A surgical arm holds its tool on two long bars, each a square tube between end pieces. This is the rear end piece, by which the bar is carried. Positions run forward from the rear pivot.

1. Rear pivot: a 15 mm trunnion in two flanged bushes, 17 mm outside. Links in a 38 mm stack turn between them, leaning up to 59° from upright both ways.
2. Front pivot, at 170 mm: a fixed 15 mm pin with a 17 mm head at its far end. A 38 mm stack of links turns on it, up to 59° forward and 31° back.
3. All links are 50 mm deep with round ends and have 1 mm spacers.
4. Tube: 50 × 50 × 1.5 mm, starting at 272.3 mm, with a 5 mm dowel from below at 287 mm.
5. Load: 36 N at the tool, 820 mm out.
6. Twenty a year.

A link leaning 59° lies 31° from the bar's line, and overlaps it for 25/tan 15.5° = 90 mm from its pivot. That fixes both openings. The first ends at 94 mm; the second runs to 264 mm, 94 mm past the front pin. Between them a 21 mm web joins the cheeks, 55 mm behind the front pin, where links leaning back reach only 44 mm.

The cheeks are 5 mm thick and 40 mm apart. At the front pin, 36 N on 650 mm gives 23 N m and about 6 MPa.

The front pin enters from the far side through a 17 mm hole, and stops in a blind 15 mm seat in the near cheek. No screw is needed there and the near face stays closed.

A 46.7 mm square spigot, 30 mm long, enters the tube with 0.15 mm of glue on each side. That size suits a tube 47 mm inside. Extruded tube varies by more than the glue allows, so the spigot is milled to suit its batch of tube, 0.3 mm under the measured inside. It is slotted into two tongues to save weight. The piece is milled from 7075-T6.

CAD program (CadQuery, mm):

```python
"""Bar fork. X runs from the rear pivot forward; +Y is the underside."""

import cadquery as cq

SPAN = 170
DEPTH = 50  # of every link and bar
WIDE = 38
OUTER = 50
SHIM = 1
CORNER = 5  # inside corners of the forks
LEAD, SMALL_LEAD = 0.5, 0.3  # lead-in chamfers
TIGHT = -0.02
BOND = 0.3
FORK_WEB, FORK_WINDOW, FORK_END = (94, 115), 264, 272
BAR_CHEEK, BAR_PIN = (OUTER - WIDE) / 2 - SHIM, OUTER - 1  # the front chain's pin is pressed in from the far side
TUBE_WALL = 1.5
SPIGOT = 30
SPIGOT_PIN = 15
PIN_D = 15
HEAD_D = 17


def turned(points, x=0):
    """A turned piece about the Z direction at x, from (radius, z) corners."""
    return cq.Workplane("XZ", origin=(x, 0, 0)).polyline(points).close().revolve(360, (0, 0), (0, 1))


def slot(start, end, width):
    """A slot through the depth of a link."""
    return (
        cq.Workplane("XY")
        .box(end - start, 2 * DEPTH, width)
        .edges("|Y")
        .fillet(CORNER)
        .translate(((start + end) / 2, 0, 0))
    )


FREE = DEPTH  # how far a slot runs out past a pivot


def bar_end(length, solid=4):
    """Blank of a bar's end: round about its pivot, with a spigot for the tube, which is hollow but for this much."""
    size = DEPTH - 2 * TUBE_WALL - BOND
    end = (
        cq.Workplane("XY")
        .moveTo(length, -DEPTH / 2)
        .lineTo(0, -DEPTH / 2)
        .threePointArc((-DEPTH / 2, 0), (0, DEPTH / 2))
        .lineTo(length, DEPTH / 2)
        .close()
        .extrude(OUTER / 2, both=True)
        .faces("|Z")
        .edges("not >X")
        .chamfer(LEAD)
    )
    spigot = (
        cq.Workplane("XY")
        .box(SPIGOT, size, size, centered=(False, True, True))
        .edges(">X and |Z")
        .chamfer(1)
        .translate((length, 0, 0))
    )
    pocket = (
        cq.Workplane("XY")
        .box(SPIGOT + 20 - solid, 32, size, centered=(False, True, True))
        .edges("|Z")
        .fillet(11)
        .translate((length + solid, 0, 0))
    )
    return end.union(spigot).cut(pocket)


top, head_r, pin_r = OUTER / 2, HEAD_D / 2, PIN_D / 2

# a bore through both cheeks, with a lead-in on each face
rear_seat = turned([
    (0, top),
    (head_r + SMALL_LEAD, top),
    (head_r, top - SMALL_LEAD),
    (head_r, -top + SMALL_LEAD),
    (head_r + SMALL_LEAD, -top),
    (0, -top),
])

# blind in the near cheek
front_seat = turned([
    (0, -top),
    (head_r + SMALL_LEAD, -top),
    (head_r, -top + SMALL_LEAD),
    (head_r, top - BAR_CHEEK),
    (pin_r, top - BAR_CHEEK),
    (pin_r, -top + BAR_PIN),
    (0, -top + BAR_PIN),
], SPAN)

spigot_pin_hole = (
    cq.Workplane("XZ", origin=(FORK_END + SPIGOT_PIN, 0, 0))
    .circle((5 + TIGHT) / 2)
    .extrude(-DEPTH / 2)
)

result = (
    bar_end(FORK_END)
    .cut(slot(-FREE, FORK_WEB[0], WIDE + 2 * SHIM))
    .cut(slot(FORK_WEB[1], FORK_WINDOW, WIDE + 2 * SHIM))
    .cut(rear_seat)
    .cut(front_seat)
    .cut(spigot_pin_hole)
)
```
